Cables run lengthwise inside a closed, ribbed steel beam of a cutting machine. In each half of the beam, this part must lead them past three ribs.
- Ribs are 6 mm thick, centred 380, 1,140 and 1,900 mm from the beam's middle, with holes of 60.4 mm in line.
- Up to eleven cables and an earth wire pass through, three of them 8.8 mm across. They are drawn in after the beam is closed.
- Hands reach in only by an opening that ends 50 mm from the middle and another that begins at 1,950 mm. The part must stay between these.
- It goes in together with its ribs, before the beam is welded shut and stress-relieved.
- It bears only the cables' weight.
- Two a machine, 400 a year.

A cable pushed through a closed beam would catch on every rib, and nobody could reach in to free it. A plain tube through all three ribs gives it one smooth path.

The tube is S235, 60 mm outside with a 2 mm wall, sawn to 1,650 mm. Steel welds to the ribs and survives the stress relief, which a plastic duct would not. With 0.2 mm of clearance all round, the ribs slide onto it and stay in line as they go into the beam.

The 56 mm bore has an area of 2,460 mm². The three thick cables fill 3 × 61 = 183 mm² of it, which leaves ample room for the thinner ones.

The inner end stands 117 mm out of its rib, so a hand at the middle opening finds it 210 mm away instead of 327 mm. The outer end stands 7 mm out of the last rib and 40 mm short of the other opening.

A sharp sawn edge at either mouth could cut the cables' sheaths as they are drawn in, so the inner edge at each end is rounded to 1 mm, half the wall. The outer edge is chamfered by 0.3 mm, because a saw burr higher than the 0.2 mm of clearance would stop a rib. Both are done before the ribs go on.

The part in build123d (millimetres):

```python
"""Beam conduit. Leads the cables past three ribs, so that they can be drawn through the closed beam.

Z runs along the beam, away from its middle; z = 0 is the tube's inner end, 260 from the middle.
"""

from build123d import *

UP = (0, 0, 1)
RIGHT = (1, 0, 0)
BACK = (0, 1, 0)
CUT = Mode.SUBTRACT
CONDUIT_D = 60
CONDUIT_WALL = 2
CONDUIT_X = (260, 1910)
MOUTH_R = 1  # the cables are drawn over the inner edges
DEBURR = 0.3  # lets the ribs slide on


def at(point, way=UP):
    """A place whose Z axis points the given way; its X axis stays the program's X where it can."""
    return Location(Plane(point, x_dir=BACK if way[0] else RIGHT, z_dir=way))


def rods(d, starts, way, length, mode=Mode.ADD):
    with Locations(*[at(start, way) for start in starts]):
        Cylinder(d / 2, length, align=(Align.CENTER, Align.CENTER, Align.MIN), mode=mode)


def disc(d, zs, mode=Mode.ADD):
    rods(d, [(0, 0, zs[0])], UP, zs[1] - zs[0], mode)


bore = CONDUIT_D - 2 * CONDUIT_WALL
outside = CONDUIT_D
length = CONDUIT_X[1] - CONDUIT_X[0]

with BuildPart() as ring:
    disc(outside, (0, length))
    disc(bore, (0, length), CUT)
    fillet(ring.edges().filter_by(GeomType.CIRCLE).group_by(SortBy.RADIUS)[0], MOUTH_R)
    chamfer(ring.edges().filter_by(GeomType.CIRCLE).group_by(SortBy.RADIUS)[-1], DEBURR)

result = ring.part
```
